When a carriage is off its rail, the two upper rows of 4 mm balls must not fall out. Design the part that holds them from above the rail. Heights are from the bed, widths from the rail's centreline.

- Ball centres: ±10, height 17.2. The body holds each row from outside; its groove ends at ±10.3, height 15.09.
- Rail top: 17.5, moving past at up to 2 m/s without contact.
- Body channel: 20.6 wide, roof at 20.4, 50.5 long between the end caps.
- Each cap offers two pockets, 4.2 wide, 1.7 high and 2.7 deep, centred at ±5, height 19.55.

The part carries only the weight and push of loose balls. It sits in grease at 0 to 60 °C. Quantity: 100,000 a year.

The load is a few loose balls, so a moulded acetal frame is enough, and it can't score the balls.

It fills the space over the rail from 17.8 to 20.3, which leaves 0.3 to the rail. Its long edges are hollowed to 2.2 radius round the ball rows, 0.2 clear of each ball. From their lower corners to the body's groove edge is 3.6, so a 4 mm ball can't pass.

Two tabs at each end, 4 x 1.5 and 2.7 long, reach 2.5 into the caps' pockets with 0.1 of play a side and have 0.3 lead-ins. The frame is 50.1 long in a 50.5 space; acetal grows about 0.2 over that length from 20 to 60 °C.

The middle holds no ball, so three windows of 11 x 13 take it out and leave cross bars 2.5 wide between them, as thick as the frame.

The model, in OpenSCAD:

```openscad
// Upper retainer. A frame over the rail, whose hollow edges hold both upper rows.

$fn = 96;

RAIL_W = 20;
RAIL_H = 17.5;
HEAD_Z = 14;
ROW_X = 10;  // loaded rows, from the middle of the rail's head
ROW_Z = 3.2;
WAY_D = 4.4;
GAP = 0.3;  // between the rail and all that passes it
BODY_L = 50.5;
ROOF_Z = 20.4;
FIT = 0.1;  // play of mouldings a side
END_PLAY = 0.2;  // and lengthwise
LEAD_IN = 0.3;  // chamfer of the tabs' ends and the frame's upper long edges
TAB_L = 2.5;
UPPER_TAB_X = 5;
UPPER_TAB_W = 4;
UPPER_TAB_T = 1.5;
WINDOW_W = 11;
WINDOW_L = 13;
WINDOW_PITCH = 15.5;
WINDOW_R = 1.5;
SIDES = [1, -1];
END = BODY_L / 2;
LEG_X = RAIL_W / 2 + GAP;

module section() {
    x = LEG_X - FIT;
    bottom = RAIL_H + GAP;
    top = ROOF_Z - FIT;
    difference() {
        polygon([
            [-x, bottom], [x, bottom],
            [x, top - LEAD_IN], [x - LEAD_IN, top],
            [-x + LEAD_IN, top], [-x, top - LEAD_IN]
        ]);
        for (i = SIDES)
            translate([i * ROW_X, HEAD_Z + ROW_Z])
                circle(d = WAY_D);
    }
}

module end_tabs() {
    l = BODY_L + 2 * TAB_L;
    for (i = SIDES)
        translate([i * UPPER_TAB_X, 0, ROOF_Z - FIT - UPPER_TAB_T / 2])
            hull() {
                cube([UPPER_TAB_W, l - 2 * LEAD_IN, UPPER_TAB_T], center = true);
                cube([UPPER_TAB_W - 2 * LEAD_IN, l, UPPER_TAB_T - 2 * LEAD_IN], center = true);
            }
}

module window() {
    offset(r = WINDOW_R)
        square([WINDOW_W - 2 * WINDOW_R, WINDOW_L - 2 * WINDOW_R], center = true);
}

module frame() {
    difference() {
        union() {
            rotate([90, 0, 0])
                linear_extrude(height = 2 * (END - END_PLAY), center = true)
                    section();
            end_tabs();
        }
        for (k = [-1 : 1])
            translate([0, k * WINDOW_PITCH, 0])
                linear_extrude(height = ROOF_Z)
                    window();
    }
}

frame();
```
